The lid covers a parts washer's tank and smothers a fire when it drops shut. Measure from the hinge axis, with the lid shut.

The tank's rim lies 3.9 mm below the axis. It is 752 mm long and runs from 3 to 519 mm in front of the axis, with 68 mm corners and an edge turned down 13 mm. The hinge leaf lies on top of the lid, 3 mm below the axis, and needs a flat from 11 to 22 mm in front of it; its knuckles need the first 11 mm clear. A stiffener, 684 x 96 mm and 1.0 kg, is joined underneath, centred 277 mm in front of the axis. The stay pushes on it with 140 N, or 700 N if someone leans on the open lid.

The lid opens 54°. Lifting it by the front edge may take 30 N. Build rate: 8,000 a year.

Weight sets the sheet. In 0.91 mm DC01 the lid weighs about 3.1 kg; with the stiffener that is 4.1 kg, and since its centre lies halfway to the front edge, lifting takes about 20 N.

I draw it as a shallow pan, 770 x 534 mm with 65 mm corners, and trim the rear edge to a line 11 mm in front of the hinge axis. The skirt clears the rim by 8 mm at the ends and 12 mm in front. It is 20 mm deep, so it hangs about 6 mm below the rim's turned edge, and it gives the fingers something to lift.

A skirt hanging below the axis near the hinge would swing forward into the rim. So the rear has none, and the sides run out round the rear corners, from 20 mm deep to under 7 mm. The panel is left plain, because the stiffener takes the stay's push.

CAD program (FreeCAD, mm):

```python
"""Lid. Open side up. The skirt runs out round the rear corners, so that it swings clear of the rim.

The origin is the middle of the untrimmed pan's outer face; the hinge axis lies at y = 265, z = -3.
"""

import FreeCAD as App
import Part
from FreeCAD import Vector

THIN = 0.91
MID = 1.21
TANK_W = 470
RIM = 23
LID_L = 770
LID_W = 534
LID_R = 65
LID_H = 20
LID_Y = -4
LID_BEND = 4  # inside radius between floor and skirt
KNUCKLE_R = 1.75
LEAF_T = MID
NOTCH = 11
HINGE_Y = TANK_W / 2 + RIM + KNUCKLE_R + LEAF_T
LID_BACK = HINGE_Y - NOTCH - LID_Y  # the rear edge, without a skirt


def block(length, width, height, corner, bend):
    """A rounded rectangle, standing on z = 0, with its bottom edge rounded."""
    box = Part.makeBox(length, width, height, Vector(-length / 2, -width / 2, 0))
    upright = [e for e in box.Edges if abs(e.CenterOfMass.z - height / 2) < 1e-4]
    box = box.makeFillet(corner, upright)
    bottom = [e for e in box.Edges if abs(e.CenterOfMass.z) < 1e-4]
    return box.makeFillet(bend, bottom)


def pan(length, width, height, corner, bend, t):
    """A drawn shape: the wall runs round a rounded rectangle and closes on a flat floor."""
    outside = block(length, width, height, corner, bend + t)
    inside = block(length - 2 * t, width - 2 * t, height, corner - t, bend)
    return outside.cut(inside.translated(Vector(0, 0, t)))


lid = pan(LID_L, LID_W, LID_H, LID_R, LID_BEND, THIN)

rear = [(LID_W / 2 - LID_R, LID_H), (LID_BACK, LID_H / 3), (LID_BACK, 0), (LID_W, 0), (LID_W, LID_H)]
points = [Vector(-LID_L, y, z) for y, z in rear]
waste = Part.Face(Part.makePolygon(points + points[:1])).extrude(Vector(2 * LID_L, 0, 0))

result = lid.cut(waste).removeSplitter()
Part.show(result)
```
